A camera's light sensor looks out through its dark, ball-shaped front, which blocks daylight. This part lets the daylight in.

Datum: the sensor's own axis, with heights in mm along it.
- Front: outside radius 41, centred at height 0 and 15.2 to one side of the axis. The hole is Ø4.8 and starts at a flat boss face at height 34.5. On the side towards that centre it has a keyway 1.4 wide, 1.4 high, out to radius 3.2.
- Sensor board: face at height 30.5. Window and board go in from behind, and the board closes the space.
- An opaque rubber sleeve stands on the board inside this part: Ø4.1 up to 33.3, then Ø2.56 up to 36. Its shoulder must be squeezed by 0.3.
- Room behind the boss face: radius 3.8 at the face itself, where the front's inner wall curves in on the side away from that centre, and 4.7 from height 34 back.
- The outside should follow the ball without a step that catches dirt.
- Yearly need: 100,000.

Clear polycarbonate passes the daylight, and a polished mould gives the optical faces without later work.

The window is a cap. Its 4.6 mm nose fills the hole with 0.1 mm a side. The tip is part of a sphere of 40.9 mm radius about the ball's centre, so it lies 0.1 mm below the surface. That slanted tip fits only one way round, and a key 1.2 mm wide sets it.

Behind the nose a 6.4 mm flange runs from 34.5 back to 30.5 mm. It just fills the space between boss and board, so the board traps it.

The inside is stepped for the sleeve: 4.2 mm up to a shoulder at 33 mm, which squeezes the rubber by 0.3 mm, then 2.6 mm up to 36.2 mm. About 1.8 mm of clear plastic is left at the tip. All steps narrow towards the front, so the tool draws straight.

The part in build123d (millimetres):

```python
"""Sensor window."""

import math
from functools import cache
from build123d import *

PIN_DRAFT = 0.7
LEAD_IN = 0.3
BALL_R = 41
EYE_Y = 15.2
WINDOW_D = 4.6
EMITTER_TOP = 30.5
WINDOW_SEAT, WINDOW_FLANGE_D, WINDOW_KEY = 34.5, 6.4, 1.2
SLEEVE_D = 4.2
SLEEVE_SHOULDER = 33
SLEEVE_NECK_D = 2.6
SLEEVE_TOP = 36
UP = (Align.CENTER, Align.CENTER, Align.MIN)
DOWN = (Align.CENTER, Align.CENTER, Align.MAX)
PIN_SLOPE = math.tan(math.radians(PIN_DRAFT))


def post(d, tip, root, mode=Mode.ADD):
    """A boss or a core pin at each current location: d across at its tip, drafted toward its root."""
    radii = (d / 2, d / 2 + abs(root - tip) * PIN_SLOPE)
    with Locations((0, 0, min(tip, root))):
        Cone(*(radii if tip < root else radii[::-1]), abs(root - tip), align=UP, mode=mode)


def bore(d, z0, z1, mode=Mode.SUBTRACT):
    with Locations((0, 0, min(z0, z1))):
        Cylinder(d / 2, abs(z1 - z0), align=UP, mode=mode)


def lead_in(d, mouth, end):
    """The chamfer at the mouth of a hole that runs toward end."""
    radii = (d / 2 + LEAD_IN, d / 2)
    with Locations((0, 0, mouth)):
        Cone(*(radii if end > mouth else radii[::-1]), LEAD_IN, align=UP if end > mouth else DOWN, mode=Mode.SUBTRACT)


def seat(d, mouth, end):
    bore(d, mouth, end)
    lead_in(d, mouth, end)


@cache
def make_sensor_window():
    """A clear cap over the light sensor and its sleeve; its tip follows the ball, so a key keeps it from turning."""
    with BuildPart() as window:
        bore(WINDOW_D, WINDOW_SEAT, BALL_R, Mode.ADD)
        with Locations((0, -EYE_Y, 0)):
            Sphere(BALL_R - 0.1, mode=Mode.INTERSECT)
        post(WINDOW_FLANGE_D, WINDOW_SEAT, EMITTER_TOP)
        with Locations((0, -WINDOW_D / 2, WINDOW_SEAT)):
            Box(WINDOW_KEY, 1.4, WINDOW_KEY, align=UP)
        post(SLEEVE_NECK_D, SLEEVE_TOP + 0.2, SLEEVE_SHOULDER, Mode.SUBTRACT)
        seat(SLEEVE_D, EMITTER_TOP, SLEEVE_SHOULDER)
    return window.part


result = make_sensor_window()
```
